- Left half of a survey drone's fuselage, the outer skin from firewall to nose. 120 a year.
- Datum: x forward from the main axle, y left from the centre plane, z up from the boom axes.
- Meets the right half at y 0, the deck at z 27 back from x 590, the firewall at x -295 and a 22 mm probe cone at x 1,046, z -116.
- Hatch opening: from x 590, z 27, sloping down 13.5° forward for 406 mm.
- Must clear a tank 200 wide, x -69 to 329, z -133 to 18, lower corners R55; and a keel plate 90 wide, underside z -143.
- Passes a 30 mm wing tube at x 118, z 36.
- Keel line: 16 mm strut at x 689, 18 mm altimeter at 816, 20 mm switch at 875, 32 mm drain at -260.
- Belly: 12 mm spacers at (-4, 22) and (18, 35); 10 mm hexagon posts at (82, 35) and (162, 35); camera opening x 346 to 580, 180 wide in all, R12.
- Air pressure to 1.5 kPa; plywood frames support it inside.

The skin has to be light, smooth outside and repeatable, while frames carry the main loads. I form it from 2.5 mm polycarbonate sheet in a hollow tool, so the tool makes the outer face, and rout the edges and openings. At the fullest section the sheet stretches from 234 mm to about 390 mm, which leaves a wall of 1.5 mm on average; a plug pushes it in first, to keep that wall even.

Splitting on the keel lets the half draw out sideways. The top and bottom slope by 1.5° for that.

The half width reaches 118 mm, which leaves 12 to 16 mm between skin and tank along the widest line. Below that line the section is fuller than an ellipse. An ellipse of the same width and depth would cut the tank's lower corners near its rear end. At x 100 the floor's outside is at z -156, which leaves about 11 mm under the keel plate on the centre line; toward the plate's rear corners that gap almost closes. From there the body narrows to 92 mm half width at the firewall and rounds down to the probe.

The strut gets a 20 mm hole, so it turns freely. Altimeter and switch get only 0.3 mm, for glue. The rims along the keel and under the deck stop 0.08 mm short of their parting planes.

CAD program (CadQuery, mm):

```python
"""Fuselage left."""

import math
import cadquery as cq

POD_WALL = 1.5
BOND = 0.15  # glue line between a skin and what it lies on
RIM = 0.08  # each skin ends this far from its parting
SEAM = 0.6  # gap round hatch, belly panel, cowl and servo covers
POD = [(-440, 58, -58, 8, 66), (-295, 92, -112, -5, 77), (-200, 104, -133, -16, 79), (-60, 114, -150, -30, 80), (100, 118, -156, -36, 78),
       (300, 118, -160, -41, 74), (560, 115, -166, -49, 68), (660, 111, -166, -53, 61), (755, 104, -164, -59, 48), (850, 91, -159, -68, 25),
       (900, 80, -156, -75, 8), (950, 66, -151, -84, -16), (1000, 46, -143, -97, -47), (1030, 27, -134, -108, -79), (1050, 7, -125, -118, -111)]
POD_FULLNESS = (2.4, 3)  # above and below the widest line; 2 is an ellipse
POD_DRAFT = 1.5
FIREWALL_X = -295
NOSE_X = 1046
HATCH_X = 590
HATCH_SLOPE = 13.5
HATCH_LENGTH = 405
HATCH_OPENING = HATCH_LENGTH + 2 * SEAM
WING_Z = 27  # parting plane of wing and deck
ALTIMETER_X = 816
ALTIMETER_D = 18
DRAIN_X = -260
DRAIN_D = 32
BELLY_X, BELLY_W, BELLY_R = (346, 580), 180, 12  # the opening under the camera
SWITCH_X = 875
SWITCH_D = 20
SPAR_X = 118
SPAR_Z = 9
SPAR_D = 30
BOW_BOLTS = [(-4, 22), (18, 35)]
BOW_SPACER_D = 12
PAYLOAD_POINTS = [(82, 35), (162, 35)]  # M5, under the centre of gravity
STRUT_X = 689
STRUT_D = 16


def fair(rows, x):
    """The row at x, on curves that pass through the rows and never overshoot them; straight beyond the ends."""
    k = min(max(sum(r[0] <= x for r in rows) - 1, 0), len(rows) - 2)
    h = rows[k + 1][0] - rows[k][0]
    t, out = (x - rows[k][0]) / h, []
    for i in range(1, len(rows[0])):
        before, rate, after = ((rows[j + 1][i] - rows[j][i]) / (rows[j + 1][0] - rows[j][0]) for j in (max(k - 1, 0), k, min(k + 1, len(rows) - 2)))
        p, q = (2 * a * rate / (a + rate) if a * rate > 0 else 0 for a in (before, after))
        bow = h * t * (1 - t) * ((p - rate) * (1 - t) - (q - rate) * t) if 0 < t < 1 else 0
        out.append(rows[k][i] + rate * h * t + bow)
    return out


def steps(first, last, count):
    return [first + (last - first) * k / count for k in range(count + 1)]


def curve(points):
    return cq.Edge.makeSpline(points, parameters=list(range(len(points))))


def pod_row(x, inset=0):
    """Half width, bottom, widest line and top of the fuselage, or of a surface that far inside it."""
    row, ahead = fair(POD, x), fair(POD, x + 1)
    half, bottom, top = (inset * math.hypot(1, ahead[i] - row[i]) for i in (0, 1, 3))
    return row[0] - half, row[1] + bottom, row[2], row[3] - top


def pod_point(row, angle):
    """y and z on a section, from its top (0) over its left side to its bottom (180)."""
    half, bottom, mid, top = row
    s, c = math.sin(math.radians(angle)), math.cos(math.radians(angle))
    n, high = (POD_FULLNESS[0], top - mid) if c > 0 else (POD_FULLNESS[1], mid - bottom)
    r = (abs(s) ** n + abs(c) ** n) ** (-1 / n)
    return half * r * s, mid + r * c * (high - math.tan(math.radians(POD_DRAFT)) * half * r * abs(s))


def pod_side(x, inset=0):
    row = pod_row(x, inset)
    return [cq.Vector(x, *pod_point(row, a)) for a in steps(0, 180, 20)]


def pod_section(x):
    """The closed outline of the skin at x."""
    outer, inner = pod_side(x), pod_side(x, POD_WALL)[::-1]
    return cq.Wire.assembleEdges([
        curve(outer),
        cq.Edge.makeLine(outer[-1], inner[0]),
        curve(inner),
        cq.Edge.makeLine(inner[-1], outer[0]),
    ])


def pod_stations():
    """Stations from behind the firewall to the nose, closer together where the nose rounds off."""
    first, last = FIREWALL_X - 1, NOSE_X + 3
    return [first + (last - first) * (0.12 * t + 0.88 * math.sin(t * math.pi / 2)) for t in (0, 0.012, 0.024, *steps(0, 1, 28)[1:])]


# bow spacers and payload points: x, y, diameter
BELLY_HOLES = [(x, y, BOW_SPACER_D + 1) for x, y in BOW_BOLTS] + [(x, y, 12) for x, y in PAYLOAD_POINTS]
SEAM_HOLES = [(STRUT_X, STRUT_D + 4), (ALTIMETER_X, ALTIMETER_D + 2 * BOND), (SWITCH_X, SWITCH_D + 2 * BOND), (DRAIN_X, DRAIN_D)]  # on the keel line: x, diameter

bounds = cq.Workplane("XY", origin=(FIREWALL_X, RIM, -200)).box(
    NOSE_X - RIM - FIREWALL_X, 200 - RIM, WING_Z - RIM + 200, centered=False
)
hatch_opening = (
    cq.Workplane("XY", origin=(HATCH_X, 0, WING_Z))
    .transformed(rotate=(0, HATCH_SLOPE, 0))
    .center(-5, 0)
    .box(HATCH_OPENING + 5, 600, 200, centered=(False, True, False))
)
spar = (
    cq.Workplane("XZ", origin=(SPAR_X, 0, WING_Z + SPAR_Z))
    .circle(SPAR_D / 2 + BOND)
    .extrude(-200)
)
belly_opening = (
    cq.Workplane("XY", origin=(BELLY_X[0], 0, -200))
    .box(BELLY_X[1] - BELLY_X[0], BELLY_W, 90, centered=(False, True, False))
    .edges("|Z")
    .fillet(BELLY_R)
)

half = (
    cq.Workplane(obj=cq.Solid.makeLoft([pod_section(x) for x in pod_stations()]))
    .intersect(bounds)
    .cut(hatch_opening)
    .cut(spar)
    .cut(belly_opening)
)
for x, y, d in [(x, 0, d) for x, d in SEAM_HOLES] + BELLY_HOLES:
    half = half.cut(cq.Workplane("XY", origin=(x, y, -180)).circle(d / 2).extrude(80))

result = half
```
